The arm of a bench bag sealer is held shut by a round electromagnet, 35 mm across, that hangs in an opening in the machine's top. This part carries the magnet from beneath and lets its height be set. The magnet has one M5 thread in the centre of its flat back; take that as the datum. Two M5 studs hang from the top plate at (17, -20) and (-17, 20) mm, each with a nut above and below the part. The magnet must shift about half a millimetre sideways, to be centred in its opening. Tearing the arm open pulls it up with the magnet's full hold, 300 N; someone leaning on the arm presses it down with about 220 N. It works indoors and dry, and 1,500 are needed a year.

The magnet's back and the nuts above this part lie in one plane, so it can be a flat plate with no fold: 3 mm galvanised steel, laser cut. It is drawn in DX51D, which must change to S250GD, as the sum below shows. The outline is a slot shape 22 mm wide and about 67 mm long, laid along the diagonal between the studs. That leaves 4.3 mm of metal beyond each 5.5 mm stud hole.

The centre hole is 6 mm for an M5 screw, which gives the half millimetre of shift. It also makes the weakest section, 16 mm wide. As a beam resting on studs 52.5 mm apart, 300 N gives 300 x 52.5 / 4 = 3,940 Nmm. Over 16 x 3² / 6 = 24 mm³ that is 164 MPa. DX51D is soft sheet and can yield at 140 MPa or so, so the part as drawn may bend for good when the arm is torn open. The grade must be S250GD, which yields at 250 MPa or more. The nuts clamp the ends, so the real stress is lower. Cut edges stay bare, which a dry room allows.

The model, in CadQuery:

```python
"""Magnet bracket, z up. The origin is on its underside; the magnet's back lies on its top, at z = 3."""

import math

import cadquery as cq

BRACKET_T = 3
MAGNET_STUD = (17, -20)  # nuts on two studs set the magnet's height
CLEAR = {3: 3.4, 4: 4.5, 5: 5.5, 6: 6.6}

x, y = MAGNET_STUD
bracket = (
    cq.Workplane("XY")
    .slot2D(2 * 0.85 * math.hypot(x, y) + 22, 22, math.degrees(math.atan2(y, x)))
    .extrude(BRACKET_T)
    .faces(">Z")
    .workplane(origin=(0, 0, 0))
    .pushPoints([(-x, -y), (x, y)])
    .hole(CLEAR[5])
    .faces(">Z")
    .workplane(origin=(0, 0, 0))
    .hole(6)  # oversize, to centre the magnet
)

result = bracket
```
